- Carries two folding propeller blades on top of a drone's motor.
- Datum: the motor's axis. The rotor's top face is flat, with a centring boss 12 mm across and 3 mm high, and four M4 threads at x ±14, y ±10.
- Each blade measures 669 mm from pivot to tip; the open rotor must sweep 1,422 mm. The blades pivot on the y axis.
- Blade roots are 36 mm across. Each turns on a bush held by an M8 screw from above, which needs at least one diameter of thread. A plate ties the two screws together above the blades.
- At 2,500 rpm each blade pulls outwards with about 4.4 kN. The motor's peak torque is 32 N m.
- It has to run true: imbalance shakes the whole arm.
- 1,200 a year. Rain and spray mist.

The sweep fixes the pivots: 1,422 / 2 − 669 = 42 mm from the axis. Everything else follows from a flat bar with round ends, 122 mm long, 38 mm wide and 10 mm thick.

The width is that of the blade roots plus 1 mm a side, so the washers under them are fully supported. The thickness offers the M8 screws 10 mm of thread, where at least 8 mm is needed.

Strength is not a problem. If the hub took a blade's whole pull, its weakest section, across the centre hole, would see 4,400 N / (25.9 × 10 mm²) = 17 MPa.

Balance decides the process. The hub is milled from 6061-T6. The 12.1 mm centre hole is reamed and the two M8 threads are tapped in the same set-up, so both blades sit equally far from the axis. Four 4.5 mm holes take the motor screws. The hub is anodised with threads and centre hole masked.

The model, in build123d:

```python
"""Blade hub."""

from collections import namedtuple
from build123d import *

CLEAR = {3: 3.4, 4: 4.5, 5: 5.5, 6: 6.6, 8: 8.4}
HUB_T = 10
HUB_W = 36
HUB_SCREW = (14, 10)
BLADE_PIVOT = 42
CUT = Mode.SUBTRACT
Z = Vector(0, 0, 1)
Bore = namedtuple("Bore", "at along d depth kind", defaults=("drill",))  # kind: drill, ream, tap or blind


def four(a, b):
    return [(a, b), (-a, b), (-a, -b), (a, -b)]


def drill(bores):
    add([Solid.make_cylinder(b.d / 2, b.depth, Plane(origin=b.at, z_dir=b.along)) for b in bores], mode=CUT)


HUB_BORES = [Bore((0, 0, HUB_T), -Z, 12.1, HUB_T, "ream"), *(Bore((0, k * BLADE_PIVOT, HUB_T), -Z, 8, HUB_T, "tap") for k in (-1, 1)),
             *(Bore((x, y, HUB_T), -Z, CLEAR[4], HUB_T) for x, y in four(*HUB_SCREW))]
drilled = True

with BuildPart() as hub:
    with BuildSketch():
        SlotCenterToCenter(2 * BLADE_PIVOT, HUB_W + 2, rotation=90)
    extrude(amount=HUB_T)
    if drilled:
        drill(HUB_BORES)

result = hub.part
```
